- Scale plate of a 0 to 6 bar gauge, to be set to a quarter of a bar from a metre away.
- Datum: pointer axis and the plate's rear seat, z = 0; angles anticlockwise from x, seen from the front.
- Pointer: tip at radius 21.2, underside at z = 3.1. It rests at 225° and moves clockwise 46° a bar to -45° at 6 bar; a stop holds back the first 6°.
- Spindle: 1.26 mm, through the centre.
- Stop pin: 1.0 mm tail riveted at (-9.03, -10.77).
- Fixing: M1.6 screws at (±4.5, -14).
- Case: bore 55.6. Two window catches reach down to z = 1.1 near the rim.
- Indoors, dry; 200,000 a year.

Contrast and even divisions make the marks readable: black on white, every 9.2°, which is 0.2 bar. The white is paint and the black is ink, neither of which the model shows. The ticks run from radius 21.7 to 24, just beyond the pointer's tip. Each whole bar has a block 1.2 wide from radius 19.2. Zero stands at 225°, where the pointer rests, so the first division is short.

Without figures and a unit, one must count the blocks, and guess that they are bars. So the plate has the figures 1 to 6 in black, 5 high, a two-hundredth of the reading distance, and centred at radius 15.5, inside their blocks, and "bar" equally high at (0, -20), where the pointer doesn't cover it up to 6 bar. Their strokes are 0.6 wide. Zero is known by the band across its block.

The plate is 5052 aluminium strip, 0.6 thick, 0.5 behind the window's catches. It is 55 across, with 0.3 a side in the case. One stroke blanks and pierces it, and a second coins the marks as V-grooves up to 0.18 deep, which hold their ink. Wide marks are several grooves side by side. The same stroke coins the figures and the unit, flat-bottomed and 0.1 deep, so that they take the same ink and need no printing.

The centre hole is 4, well clear of the spindle. The screw holes are 1.8, and the stop pin's is 1.0.

The part in FreeCAD (millimetres):

```python
"""Dial."""

import math

import FreeCAD as App
import Part
from FreeCAD import Vector

PIN_D = 1
DIAL_D = 55
DIAL_T, DIAL_HOLE = 0.6, 4
ZERO, SWEEP, TICK_STEP, TICK_COUNT = 225, 270, 9.2, 30
TICK_OUT, TICK_IN, BLOCK_IN, TICK_W, BLOCK_W, BAND_L = 24, 21.7, 19.2, 0.35, 1.2, 4.6
TICK_DEPTH = 0.18  # the marks are coined, and hold their ink
SCREWS = [(-4.5, -14), (4.5, -14)]
STOP_R = 14
STOP_D = 1.4
BLADE_L = 21.2
BLADE_ROOT = 2
BLADE_TIP = 0.6
CLEAR = {1.6: 1.8, 3: 3.4}  # clearance holes
BLADE_SLOPE = (BLADE_ROOT - BLADE_TIP) / 2 / (BLADE_L - BLADE_TIP / 2)
STOP_OFFSET = (BLADE_ROOT + STOP_D) / 2 - BLADE_SLOPE * STOP_R
COS, SIN = math.cos(math.radians(ZERO)), math.sin(math.radians(ZERO))
STOP = (STOP_R * COS - STOP_OFFSET * SIN, STOP_R * SIN + STOP_OFFSET * COS)
TICK_ANGLES = [ZERO - SWEEP + k * TICK_STEP for k in range(TICK_COUNT)]
MARKS = [
    (TICK_IN, TICK_OUT, TICK_W, [*TICK_ANGLES, ZERO]),
    (BLOCK_IN, TICK_IN, BLOCK_W, [*TICK_ANGLES[::5], ZERO]),
    (TICK_IN - BLOCK_W, TICK_IN, BAND_L, [ZERO]),
]
FIGURE_R, FIGURE_W, FIGURE_H, STROKE_W, FIGURE_DEPTH = 15.5, 3.2, 5, 0.6, 0.1  # coined and inked with the marks
GLYPHS = {  # strokes, on a grid from -1 to 1 each way
    "1": [[(-1, 1), (0, 1), (0, -1)], [(-1, -1), (1, -1)]],
    "2": [[(-1, 1), (1, 1), (1, 0), (-1, 0), (-1, -1), (1, -1)]],
    "3": [[(-1, 1), (1, 1), (1, -1), (-1, -1)], [(-1, 0), (1, 0)]],
    "4": [[(-1, 1), (-1, 0), (1, 0)], [(1, 1), (1, -1)]],
    "5": [[(1, 1), (-1, 1), (-1, 0), (1, 0), (1, -1), (-1, -1)]],
    "6": [[(1, 1), (-1, 1), (-1, -1), (1, -1), (1, 0), (-1, 0)]],
    "b": [[(-1, 1), (-1, -1), (1, -1), (1, 0.3), (-1, 0.3)]],
    "a": [[(-1, 0.3), (1, 0.3), (1, -1), (-1, -1), (-1, -0.35), (1, -0.35)]],
    "r": [[(-1, -1), (-1, 0.3), (0.5, 0.3)]],
}
LETTERING = [
    *[(figure, FIGURE_R * math.cos(math.radians(angle)), FIGURE_R * math.sin(math.radians(angle)))
      for figure, angle in zip("654321", TICK_ANGLES[::5])],
    ("b", -3.9, -20),
    ("a", 0.3, -20),
    ("r", 4.5, -20),
]


def mark(inner, outer, width):
    """A mark along x: one V-groove, or for a bold one several that run into each other."""
    flanks = 2 * int(width / TICK_W)
    floor = [(width * (k / flanks - 0.5), -TICK_DEPTH if k % 2 else -TICK_DEPTH / 5) for k in range(1, flanks)]
    profile = [(-width / 2, 0), *floor, (width / 2, 0), (-width / 2, 0)]
    wire = Part.makePolygon([Vector(inner, y, z) for y, z in profile])
    return Part.Face(wire).extrude(Vector(outer - inner, 0, 0))


def graduation():
    marks = []
    for *sizes, angles in MARKS:
        groove = mark(*sizes).translated(Vector(0, 0, DIAL_T))
        for angle in angles:
            marks.append(groove.rotated(Vector(0, 0, 0), Vector(0, 0, 1), angle))
    return marks[0].multiFuse(marks[1:]).removeSplitter()


def lettering():
    """The figures and the unit, upright, of straight flat-bottomed strokes that run into each other."""
    strokes = []
    for glyph, x, y in LETTERING:
        for path in GLYPHS[glyph]:
            ends = [(x + u * (FIGURE_W - STROKE_W) / 2, y + v * (FIGURE_H - STROKE_W) / 2) for u, v in path]
            for (x1, y1), (x2, y2) in zip(ends, ends[1:]):
                corner = Vector(min(x1, x2) - STROKE_W / 2, min(y1, y2) - STROKE_W / 2, DIAL_T - FIGURE_DEPTH)
                strokes.append(
                    Part.makeBox(abs(x2 - x1) + STROKE_W, abs(y2 - y1) + STROKE_W, FIGURE_DEPTH, corner)
                )
    return strokes[0].multiFuse(strokes[1:]).removeSplitter()


dial = Part.makeCylinder(DIAL_D / 2, DIAL_T)
holes = [(0, 0, DIAL_HOLE), *[(x, y, CLEAR[1.6]) for x, y in SCREWS], (*STOP, PIN_D)]
for x, y, diameter in holes:
    dial = dial.cut(Part.makeCylinder(diameter / 2, DIAL_T, Vector(x, y, 0)))
dial = dial.cut(graduation()).cut(lettering()).removeSplitter()

result = dial
Part.show(result)
```
